The top of a drone's tubular leg is screwed against a round seat in the frame. The tube would flatten under the screws.

- Tube: 30 mm outside, 26 mm inside, open at the top.
- Two M6 screws cross it, 13 mm and 41 mm below its end.
- The insert must hold the tube's shape while the screws are tightened, go in by hand from the top, and stay at its height while the screws are put through.
- It should close the tube against water.
- There is 3.8 mm of free room above the tube, under the edge of a cover.
- Rain and detergent; light in weight.
- 1,200 a year.

Filling the tube is the simplest way to keep it round. A solid acetal rod does this, is light, and neither swells much nor corrodes against an aluminium tube.

It is 25.7 mm across, so it slides in with 0.3 mm of play, and the tube can close by no more than that and the little that the acetal gives under the screws. It reaches 54 mm down, which leaves 9.7 mm of material below the lower hole, and 11.7 mm above the upper one with the cap. A 1 mm chamfer helps it in.

A cap 29 mm across and 2 mm thick rests on the tube's end. It sets the height, so the 6.6 mm cross holes line up, and covers the opening.

It is turned from rod, parted off and cross-drilled in a jig. Acetal creeps under load, so the screws need thread locker and a check after the first flights.

The part in OpenSCAD (millimetres):

```openscad
// Leg plug. It keeps the screws from crushing the leg. Z points up the leg, and the tube's end lies at z = 785

$fn = 96;

CLEAR_M6 = 6.6;
LEG_D = 30;
LEG_WALL = 2;
LEG_TOP = 785;
LEG_SCREWS = [744, 772];
LEG_PLUG_L = 54;

r = LEG_D / 2 - LEG_WALL - 0.15;
low = LEG_TOP - LEG_PLUG_L;

// A solid of revolution about Z from [radius, z] points.
module turned(profile) {
    rotate_extrude()
        polygon(profile);
}

// Holes along X through the axis.
module cross_holes(heights, d) {
    for (z = heights)
        translate([0, 0, z])
            rotate([0, 90, 0])
                cylinder(d = d, h = 100, center = true);
}

difference() {
    turned([
        [0, low],
        [r - 1, low],
        [r, low + 1],
        [r, LEG_TOP],
        [LEG_D / 2 - 0.5, LEG_TOP],
        [LEG_D / 2 - 0.5, LEG_TOP + 2],
        [0, LEG_TOP + 2]
    ]);
    cross_holes(LEG_SCREWS, CLEAR_M6);
}
```
